- An endless track that drives both scrubbing rollers at one side of a pool robot, and grips the edges of steps.
- Datum: midway between the roller axes. Y is along the robot, z up.
- Toothed wheels at (±170, 0): 18 grooves, rim radius 35.7 mm.
- Drive pulley at (0, 35): 14 grooves, rim radius 27.5 mm.
- The grooves are 3.6 mm deep, 6 mm wide at the rim and 4.2 mm at the floor. Their pitch is 13 mm, measured 1.5 mm above the rim.
- Plain rollers, 32 mm across, press on the outside at (±50.5, 35).
- The wheels' toothed rims are 20.5 mm wide, with a flange on the inner side.
- Pulley torque: 2.9 N m rated, 6 N m at stall, both ways. No wheel can be adjusted.
- Chlorinated water, sun, rough concrete. 40,000 a year.

The path round the wheels measures 975 mm, which is 75 teeth of 13 mm. With no adjustment the track must stretch on and stay tight by itself, so it is moulded endless in TPU without cords, 1.5% short. That should give about 25 N of tension.

The band is 20 x 3 mm. Stall pulls 6 / 0.029 = 207 N, or 3.5 MPa. TPU bears that, but if 25 N stretch it by 1.5%, 207 N stretch it by about 12%, so its grip on the pulley at stall is to be tested. The 3 mm band also puts its middle 1.5 mm above the rims, where the grooves have their pitch.

The teeth are 3.2 mm high and taper from 5 to 3.4 mm, so they enter the grooves with play. Tread blocks 3.5 mm high stand over them. Each is 10 mm long, which leaves 3 mm of bare band for bending both ways.

Band and treads make 6.5 mm. Between the pulley's rim and the plain rollers there is 7 mm, so the track can lift only 0.5 mm and its teeth stay in. The mould parts in the middle of the width.

The part in FreeCAD (millimetres):

```python
"""Track. X runs along the robot and Y up, from an origin 50 mm under the brief's datum. Z runs across the robot from its middle."""

import math
import FreeCAD as App
import Part
from FreeCAD import Vector

roller_y = 170
roller_z = 50
track_x, track_w, track_pitch, track_t = 182, 20, 13, 3
tread_l, tread_h = 10, 3.5
track_grip = 1.2  # the track is drawn as moulded, so far inside its wheels; they stretch it by 1.5%, to about 25 N
tooth_root = 5
tooth_tip = 3.4
tooth_h = 3.2
wheel_teeth, pulley_teeth, pulley_z = 18, 14, 85
guide_y = 50.5
guide_z = pulley_z
guide_d = 32
wheel_r, pulley_r = (n * track_pitch / (2 * math.pi) for n in (wheel_teeth, pulley_teeth))
guide_r = guide_d / 2 + track_t / 2 + tread_h


def track_path(grip):
    """The arcs of the pitch line, clockwise from the top of the pulley: (centre, signed radius, start heading, angle turned); straights join them."""
    wheels = [(Vector(0, pulley_z, 0), pulley_r), (Vector(guide_y, guide_z, 0), -guide_r), (Vector(roller_y, roller_z, 0), wheel_r),
              (Vector(-roller_y, roller_z, 0), wheel_r), (Vector(-guide_y, guide_z, 0), -guide_r)]
    wheels = [(centre, r - math.copysign(grip, r)) for centre, r in wheels]
    headings = []
    for (a, ra), (b, rb) in zip(wheels, wheels[1:] + wheels[:1]):
        line = b - a
        headings.append(math.atan2(line.y, line.x) + math.asin((rb - ra) / line.Length))
    arcs = []
    for (centre, r), start, end in zip(wheels + wheels[:1], [0] + headings, headings + [0]):
        arcs.append((centre, r, start, (start - end) * math.copysign(1, r) % math.tau))
    return arcs


def on_arc(arc, part, out=0.0):
    centre, r, start, turn = arc
    heading = start - math.copysign(turn * part, r)
    return centre + Vector(-math.sin(heading), math.cos(heading), 0) * (r + out), heading


def track_runs(grip=track_grip):
    """Length, arc and following arc of each run; a straight has both arcs."""
    arcs, runs = track_path(grip), []
    for arc, following in zip(arcs, arcs[1:] + [None]):
        runs.append((abs(arc[1]) * arc[3], arc, None))
        if following:
            runs.append(((on_arc(following, 0)[0] - on_arc(arc, 1)[0]).Length, arc, following))
    return runs


def track_teeth():
    """Place and heading of each tooth."""
    runs = track_runs()
    length = sum(run[0] for run in runs)
    count, teeth = round(sum(run[0] for run in track_runs(0)) / track_pitch), []  # stretched, they have the pitch of the wheels
    for k in range(count):
        s = k * length / count
        for run, arc, following in runs:
            if s <= run:
                break
            s -= run
        point, heading = on_arc(arc, 1 if following else s / run)
        if following:
            point = point + Vector(math.cos(heading), math.sin(heading), 0) * s
        teeth.append((point, math.degrees(heading)))
    return teeth


def track_loop(out):
    edges = []
    for _, arc, following in track_runs():
        if following:
            edges.append(Part.LineSegment(on_arc(arc, 1, out)[0], on_arc(following, 0, out)[0]).toShape())
        else:
            edges.append(Part.Arc(*(on_arc(arc, part, out)[0] for part in (0, 0.5, 1))).toShape())
    return Part.Wire(edges)


def extruded(wire):
    return Part.Face(wire).extrude(Vector(0, 0, track_w))


def polygon(points):
    return Part.makePolygon([Vector(x, y, 0) for x, y in points + points[:1]])


t = track_t / 2
tooth = extruded(polygon([(-tooth_tip / 2, -t - tooth_h), (tooth_tip / 2, -t - tooth_h), (tooth_root / 2 + 0.2, -t + 0.8),
                          (-tooth_root / 2 - 0.2, -t + 0.8)]))
tread = extruded(polygon([(-tread_l / 2, 0.4), (tread_l / 2, 0.4), (tread_l / 2, t + tread_h - 1), (tread_l / 2 - 0.8, t + tread_h),
                          (0.8 - tread_l / 2, t + tread_h), (-tread_l / 2, t + tread_h - 1)]))
places = [App.Placement(point, App.Rotation(Vector(0, 0, 1), heading)).toMatrix() for point, heading in track_teeth()]
band = extruded(track_loop(t)).cut(extruded(track_loop(-t)))
track = band.multiFuse([tooth.transformed(place) for place in places] + [tread.transformed(place) for place in places])
track = track.removeSplitter()

result = track.translated(Vector(0, 0, track_x))
Part.show(result)
```
